In the charging gear of a circuit breaker, one pin joins the handle's arm to the link that it pushes.

- Arm and link are steel plates, each 4.76 mm thick with an 8 mm hole. They lie side by side and need about 0.24 mm of play between them and at each outer face.
- The link swings about 50° on the arm at every stroke.
- With 200 N on the handle, the pin carries up to 1.2 kN, across the joint between the two plates.
- The joint is greased, is assembled by hand, and must come apart for service.
- Need: 1,000 a year.

The two plates push past each other, so the pin is sheared in one plane and bent a little: 1.2 kN x 5 mm on an 8 mm shank makes about 120 MPa. Strength is no problem, but wear is. I turn the pin from 42CrMo4, harden it and grind the shank to 7.94 mm for a running fit.

A head of 12 mm, 2 mm thick, holds one side. On the other, a groove takes a standard E-clip, which goes on and off without special tools. The shank between them is 10.24 mm long: two plates and three plays. An undercut of 0.5 mm radius under the head gives the grinding wheel its run-out, so the plate can lie flat against the head.

The model, in CadQuery:

```python
"""Arm pin."""

import cadquery as cq

LINK_T = 4.76
RUN = 0.06
PLAY = 0.24
RELIEF_R = 0.5
CLIP = {8: (6, 12, 0.7), 10: (8, 16, 1)}  # by shaft: groove, outside, thickness

d = 8
grip = 2 * LINK_T + 3 * PLAY
play = RUN
lead = 0.4  # lead-in at both ends

start = -2
head_r = (d + 4) / 2
shaft_r = (d - play) / 2
groove_r = CLIP[d][0] / 2
groove_end = grip + CLIP[d][2] + 0.05
end = groove_end + 1.5

result = (
    cq.Workplane("XZ")
    .moveTo(0, start)
    .lineTo(head_r - lead, start)
    .lineTo(head_r, start + lead)
    .lineTo(head_r, 0)
    .lineTo(shaft_r, 0)
    # round undercut, into which the grinding wheel runs out at the shoulder
    .threePointArc((shaft_r - RELIEF_R, RELIEF_R), (shaft_r, 2 * RELIEF_R))
    .lineTo(shaft_r, grip)
    .lineTo(groove_r, grip)
    .lineTo(groove_r, groove_end)
    .lineTo(shaft_r, groove_end)
    .lineTo(shaft_r, end - lead)
    .lineTo(shaft_r - lead, end)
    .lineTo(0, end)
    .close()
    .revolve(360, (0, 0, 0), (0, 1, 0))
)
```
